Two flat rods lock a cabinet door at top and bottom by sliding behind the frame. Each needs a guide near its tip that ties it to the door. Measure from the door's back and from the lock's upright centre line.

- The rod is 16 mm wide and 5 thick. Its nearer face runs 26 mm behind the door's back, on the centre line.
- It slides 25 mm and swings up to 2.1 degrees sideways as the lock turns.
- When shut, the door seal makes the rod push on the guide with about 110 N, away from the door.
- The guide also closes the end of a stiffening channel 36 mm wide and 15 deep, which stands on the door's back.
- The door's end seal begins 15.5 mm beyond the channel's end.
- Outdoor cabinet, -40 to +40 °C; no surface may rely on paint.
- Quantity: 400 a year, two per cabinet.

A flat plate across the rod does the whole job: it joins door, channel and rod with no bend. It is laser cut from 3 mm stainless 304, which can be welded to the door and needs no paint, and tumbled to take the burr off the running edges.

The window is 16.6 x 5.4 mm. At 2.1 degrees the rod needs 16 + 3 x tan 2.1° = 16.1 mm of width, so it still slides freely. A longer guide would need more play for the same swing.

The rod pushes on the window's far edge, where 6.8 mm of plate remains. Taken as a beam over the window, this bar sees 110 x 16.6 / 4 = 457 N mm, or about 20 MPa on 3 x 6.8 mm. That is low for this steel.

The plate is as wide as the channel, 36 mm, so it covers the channel's end and leaves 9.7 mm on each side of the window. It stands 38 mm high, with its free corners rounded to 4 mm.

The part in CadQuery (millimetres):

```python
"""Rod guide. Closes an end of the lock's channel; it stands on the door's back, y = 0."""

import cadquery as cq

WALL_T = 1.5
PLATE_T = 3
CORNER_R = 4
DOOR_RIM = 23
DOOR_GAP = 3
LOCK_RIB_W = 36
LATCH_T = 5
GUIDE_H = 38
GUIDE_WINDOW = (16.6, 5.4)
JAMB_DEPTH = DOOR_RIM + DOOR_GAP + WALL_T  # from the door's face to the back of the jamb

window = (
    cq.Workplane("XY")
    .center(0, JAMB_DEPTH + LATCH_T / 2 - WALL_T)
    .box(*GUIDE_WINDOW, PLATE_T)
)

guide = (
    cq.Workplane("XY")
    .box(LOCK_RIB_W, GUIDE_H, PLATE_T, centered=(True, False, True))
    .edges("|Z and >Y")
    .fillet(CORNER_R)
    .cut(window)
)

result = guide
```
